Three small servo motors sit side by side in a robot's elbow, each driving one of three wheels on a common axis. This pinion serves the wheel nearest the motors. Distances run from the motor's flange face.

- Wheel: module 1.5, 64 teeth, 20°, face from 21 to 33 mm, axis 81 mm away.
- The next wheel starts at 36 mm and reaches to within 19.5 mm of the pinion's axis.
- Motor shaft: 16 mm across, ending at 30 mm; 20 mm shoulder at 4 mm; key 5 × 5 × 20 mm, 3 mm deep in the shaft; M5 end thread. The end washer is 22 mm across and 2 mm thick.
- Motor and pinion are pulled out together through a 70 mm bore.
- Peak torque 5.3 N m, about 5,000 rpm, reversing, greased.
- 150 a year.

The 81 mm centre distance at module 1.5 leaves 44 teeth for the pinion. The tip circle is then 69 mm, which just passes the 70 mm bore, so the motor comes out with the pinion on it.

The teeth run from 20.5 to 33.5 mm and overlap the wheel by 0.5 mm at each end. That stops 2.5 mm short of the next wheel. The screw head reaches past 36 mm, but lies within 5 mm of the axis, clear of that wheel's edge at 19.5 mm.

A 30 mm hub reaches back to the shaft's shoulder at 4 mm. The 16 mm bore and its keyway run right through, so the keyway is broached in one stroke. The shaft ends 3.5 mm inside, and the washer therefore clamps the pinion.

The tooth force is only 5.3 / 0.033 = 160 N. Speed and wear call for 16MnCr5, hobbed, case-hardened and ground.

The model, in CadQuery:

```python
"""J6 pinion."""

import math
import cadquery as cq

BACKLASH = 0.05
module, count = 1.5, 44
start, end = 20.5, 33.5
tip = module * (count + 2) / 2
root = module * (count - 2.5) / 2
hub_start, hub_d, bore_d = 4, 30, 16
chamfer = 0.5
key = (5, 5, 20, 3)  # width, height, length, depth in the shaft


def polar(radius, angle):
    return radius * math.cos(math.radians(angle)), radius * math.sin(math.radians(angle))


def half_tooth(module, count, radius, backlash):
    """Half the angle, in radians, that a 20 degree involute tooth takes at a radius."""
    pressure = math.radians(20)
    roll = math.acos(min(1, module * count / 2 * math.cos(pressure) / radius))
    return (math.pi / 2 - backlash / module) / count + math.tan(pressure) - pressure - math.tan(roll) + roll


def tooth_gaps():
    """The involute gaps round the blank; a tooth stands on the x axis."""
    outer = tip + 0.2
    flank = [(r, math.degrees(half_tooth(module, count, r, BACKLASH))) for r in (root, (root + outer) / 2, outer)]
    gaps = cq.Workplane("XY", origin=(0, 0, start - 0.01)).circle(outer + 5)
    for k in range(count):
        angle = 360 * k / count
        rising = [polar(r, angle - half) for r, half in flank]
        falling = [polar(r, angle + half) for r, half in reversed(flank)]
        gaps = gaps.lineTo(*rising[0]) if k else gaps.moveTo(*rising[0])
        gaps = gaps.threePointArc(*rising[1:]).lineTo(*falling[0]).threePointArc(*falling[1:])
    return gaps.close().extrude(end - start + 0.02)


# The turned blank, with its outer edges chamfered
bore_r, hub_r = bore_d / 2, hub_d / 2
blank = (
    cq.Workplane("XZ")
    .polyline([
        (bore_r + chamfer, hub_start),
        (hub_r - chamfer, hub_start),
        (hub_r, hub_start + chamfer),
        (hub_r, start),
        (tip - chamfer, start),
        (tip, start + chamfer),
        (tip, end - chamfer),
        (tip - chamfer, end),
        (bore_r + chamfer, end),
        (bore_r, end - chamfer),
        (bore_r, hub_start + chamfer),
    ])
    .close()
    .revolve(360, (0, 0, 0), (0, 1, 0))
)

# DIN 6885 keyway right through the hub
keyway_reach = bore_d / 2 - key[3] + key[1] + 0.3
keyway = (
    cq.Workplane("XY", origin=(0, 0, hub_start))
    .center(keyway_reach / 2, 0)
    .rect(keyway_reach, key[0])
    .extrude(end - hub_start)
)

result = blank.cut(keyway).cut(tooth_gaps())
```
